- The moving part of a fatigue test cylinder: equal force both ways, 35 kN in service and 67 kN in a pressure surge, with as little seal friction as possible.
- Positions run along the axis from the barrel's middle, front positive.
- Barrel bore: 80 mm. Stop floors at ±155 mm; stroke 200 mm. The last 20 mm at each end is a braking pocket, also 80 mm.
- Bearing bushes: 56.02 mm, needing 0.04 mm of oil all round.
- The caps end at +245 and −242 mm. Both wipers must stay on the rod.
- Front end: an M27 x 2 stud, held against turning by a spanner.
- Rear end: a magnet holder with a 29.9 x 2 mm pilot and three M4 screws on a 40 mm circle.
- A fixed 10 mm probe reaches from behind to −202.5 mm.
- 60 a year, in clean oil.

Floors 310 mm apart and 200 mm of stroke leave 110 mm for the piston. I make piston and rod in one piece, so no joint can work loose under reversing load.

The rod finishes at 55.94 mm and the piston at 79.90 mm, 0.05 mm clear all round. Seven grooves across its middle break up the leak. Its ends taper by 0.04 mm a side over 12 mm, so the gap closes gradually in the pockets. A shallow notch in each face lets oil in behind it at the stop.

The rod is 730 mm long. It stands 30 mm out in front when retracted, and keeps its tail outside the rear wiper when extended. A 22 mm hole, 254 mm deep, clears the probe.

The nose has 50 mm flats and a 48 mm deep thread, leaving about 1,780 mm²: 67,000 / 1,780 = 38 MPa. It is 42CrMo4, turned, hardened, ground, chromed and ground again, because the bushes depend on its size and surface.

CAD program (CadQuery, mm):

```python
"""Piston rod. z = 0 is the piston's middle, which runs from -100 to +100 mm from the barrel's middle; +z points to the front."""

import math
import cadquery as cq

PIN_Z = 87
EYE_NECK = 73
FLANGE_T = 24
TAIL_L = 289
BASE_H = 29
CARRIER_PILOT_D = 30
CARRIER_PILOT_H = 2
CARRIER_PCD = 40
CAP_L = 140
CAP_GAP = 210
BORE, STROKE, ROD_D = 80, 200, 56
ROD_PLAY, PISTON_PLAY, CHROME = 0.06, 0.1, 0.05  # as finished; the chrome that is left a side after grinding
CUSHION_END = 50
NOSE_OUT, TAIL_OUT, ROD_FILLET, ROD_LEAD, NOSE_FLATS, NOSE_FLAT_L = 30, 10, 1.5, 2, 50, 12
LABYRINTH, LABYRINTH_W, LABYRINTH_DEPTH = range(-30, 31, 10), 2, 1
TAPER, TAPER_L = 0.04, 12  # a side, at each end of the piston: the cushion's gap closes as it enters
NOTCH_D, NOTCH_DEPTH, NOTCH_R = 10, 0.5, 34  # lets oil in behind the piston at its stops
PROBE_BORE_D, PROBE_BORE_L = 22, 254
NOSE_THREAD, NOSE_PITCH, NOSE_THREAD_L, NOSE_SINK = 27, 2, 48, 1  # M27 x 2 for the load cell's stud
FLANGE_TOP = PIN_Z + EYE_NECK + FLANGE_T
TAIL_Z = FLANGE_TOP + BASE_H
REAR_Z = TAIL_Z + TAIL_L + CAP_L
FRONT_Z = REAR_Z + CAP_GAP
MID_Z = REAR_Z + CAP_GAP / 2
ROD_R, PISTON_R = (ROD_D - ROD_PLAY) / 2 - CHROME, (BORE - PISTON_PLAY) / 2 - CHROME  # under the chrome
PISTON_L = CAP_GAP + 2 * CUSHION_END - STROKE
PISTON_Z = MID_Z - STROKE / 2
ROD_NOSE = FRONT_Z + CAP_L + NOSE_OUT - PISTON_Z
ROD_TAIL = REAR_Z - CAP_L - STROKE - TAIL_OUT - PISTON_Z
POINT = 0.5 / math.tan(math.radians(59))  # drills end in a 118 degree point
SCREW_D, SCREW_THREAD_L, SCREW_DRILL_D, SCREW_DRILL_L = 4, 11, 3.3, 13  # magnet screws


def section(*points):
    """A half section (radius, height), revolved about z."""
    return cq.Workplane("XZ").polyline(points).close().revolve(360, (0, 0, 0), (0, 1, 0))


rod, piston, tip, half = ROD_R, PISTON_R, PISTON_R - TAPER, PISTON_L / 2

body = (
    cq.Workplane("XZ")
    .moveTo(0, ROD_TAIL)
    .lineTo(rod - ROD_LEAD, ROD_TAIL)
    .lineTo(rod, ROD_TAIL + ROD_LEAD)
    .lineTo(rod, -half - ROD_FILLET)
    .tangentArcPoint((rod + ROD_FILLET, -half), relative=False)
    .lineTo(tip - 0.5, -half)
    .lineTo(tip, 0.5 - half)
    .lineTo(piston, TAPER_L - half)
    .lineTo(piston, half - TAPER_L)
    .lineTo(tip, half - 0.5)
    .lineTo(tip - 0.5, half)
    .lineTo(rod + ROD_FILLET, half)
    .tangentArcPoint((rod, half + ROD_FILLET), relative=False)
    .lineTo(rod, ROD_NOSE - ROD_LEAD)
    .lineTo(rod - ROD_LEAD, ROD_NOSE)
    .lineTo(0, ROD_NOSE)
    .close()
    .revolve(360, (0, 0, 0), (0, 1, 0))
)

groove_r = piston - LABYRINTH_DEPTH
for z in LABYRINTH:
    low, high = z - LABYRINTH_W / 2, z + LABYRINTH_W / 2
    body = body.cut(section((groove_r, low), (BORE / 2, low), (BORE / 2, high), (groove_r, high)))

notches = (
    cq.Workplane("YZ", origin=(NOTCH_R, 0, 0))
    .pushPoints([(0, s * (half - NOTCH_DEPTH + NOTCH_D / 2)) for s in (-1, 1)])
    .circle(NOTCH_D / 2)
    .extrude(BORE / 2 - NOTCH_R)
)
flats = (
    cq.Workplane("XY", origin=(0, 0, ROD_NOSE))
    .pushPoints([(s * (NOSE_FLATS / 2 + 5), 0) for s in (-1, 1)])
    .rect(10, ROD_D)
    .extrude(-NOSE_FLAT_L)
)

screw_hole = section(
    (0, 0),
    (SCREW_D / 2, 0),
    (SCREW_D / 2, SCREW_THREAD_L),
    (SCREW_DRILL_D / 2, SCREW_THREAD_L),
    (SCREW_DRILL_D / 2, SCREW_DRILL_L),
    (0, SCREW_DRILL_L + POINT * SCREW_DRILL_D),
).val()
screw_holes = (
    cq.Workplane("XY", origin=(0, 0, ROD_TAIL))
    .polarArray(CARRIER_PCD / 2, 90, 360, 3)
    .eachpoint(lambda place: screw_hole.moved(place), useLocalCoordinates=True)
)

nose_drill_d, nose_drill_z = NOSE_THREAD - NOSE_PITCH, ROD_NOSE - NOSE_THREAD_L - 6
nose_bore = section(
    (0, ROD_NOSE),
    (NOSE_THREAD / 2 + NOSE_SINK, ROD_NOSE),
    (NOSE_THREAD / 2, ROD_NOSE - NOSE_SINK),
    (NOSE_THREAD / 2, ROD_NOSE - NOSE_THREAD_L),
    (nose_drill_d / 2, ROD_NOSE - NOSE_THREAD_L),
    (nose_drill_d / 2, nose_drill_z),
    (0, nose_drill_z - POINT * nose_drill_d),
)

seat_z = ROD_TAIL + CARRIER_PILOT_H + 0.5
tail_bore = section(
    (0, ROD_TAIL),
    (CARRIER_PILOT_D / 2, ROD_TAIL),
    (CARRIER_PILOT_D / 2, seat_z),
    (PROBE_BORE_D / 2, seat_z),
    (PROBE_BORE_D / 2, ROD_TAIL + PROBE_BORE_L),
    (0, ROD_TAIL + PROBE_BORE_L + POINT * PROBE_BORE_D),
)

for hole in screw_holes.vals():
    body = body.cut(cq.Workplane(obj=hole))

result = body.cut(notches).cut(flats).cut(nose_bore).cut(tail_bore)
```
